Please design the cushion between a wearer's ribs and the stiff plate that carries an extra arm.

Datum: the arm's pivot axis where it leaves the back of the plate, x to her left, y up. The plate's corners are (-92, -52), (-36, -34), (28, -42), (28, 21), (-12, 20) and (-92, -10), each rounded to 8 mm. A flange of 24 mm diameter stands 2 mm proud round the axis. A screw head sits inside it, just below the flange's face, and must never reach her.

When somebody knocks the hand with 10 N, 450 mm out to the side, the plate tips and presses one end into her with about 45 N. Otherwise the load is a few newtons for the length of a show, over a costume. Ten a year.

The plate's edges and the flange are what would hurt, so the pad covers the plate's whole outline, with the same rounded corners, and leaves out only the flange. Its hole is 25 mm across, 0.5 mm clear all round, so the foam lies flat on the plate.

I choose 8 mm foam sheet. The flange takes 2 mm of that depth, which leaves 6 mm of foam standing beyond it to keep metal and flange off the ribs. In a knock, 45 N on roughly a third of the 5,500 mm² is about 25 kPa. The foam will compress a good deal for that moment, so how much of the 6 mm remains should be tried with the chosen grade.

A flat shape with one hole is laser work: no die, and the same outline file as the plate.

CAD program (CadQuery, mm):

```python
"""Chest pad. z = 0 is the face against the wearer; the back of the plate, where the brief's datum lies, is at z = 8."""

import cadquery as cq

FOAM = 8
WALL = 1
PLATE_OUTLINE = [(-92, -52), (-36, -34), (28, -42), (28, 21), (-12, 20), (-92, -10)]
PLATE_CORNER = 8
CUP_FLANGE_D = 24


pad = (
    cq.Workplane("XY")
    .polyline(PLATE_OUTLINE)
    .close()
    .extrude(FOAM)
    .edges("|Z")
    .fillet(PLATE_CORNER)
    .faces(">Z")
    .workplane(origin=(0, 0, FOAM))
    .hole(CUP_FLANGE_D + WALL)
)

result = pad
```
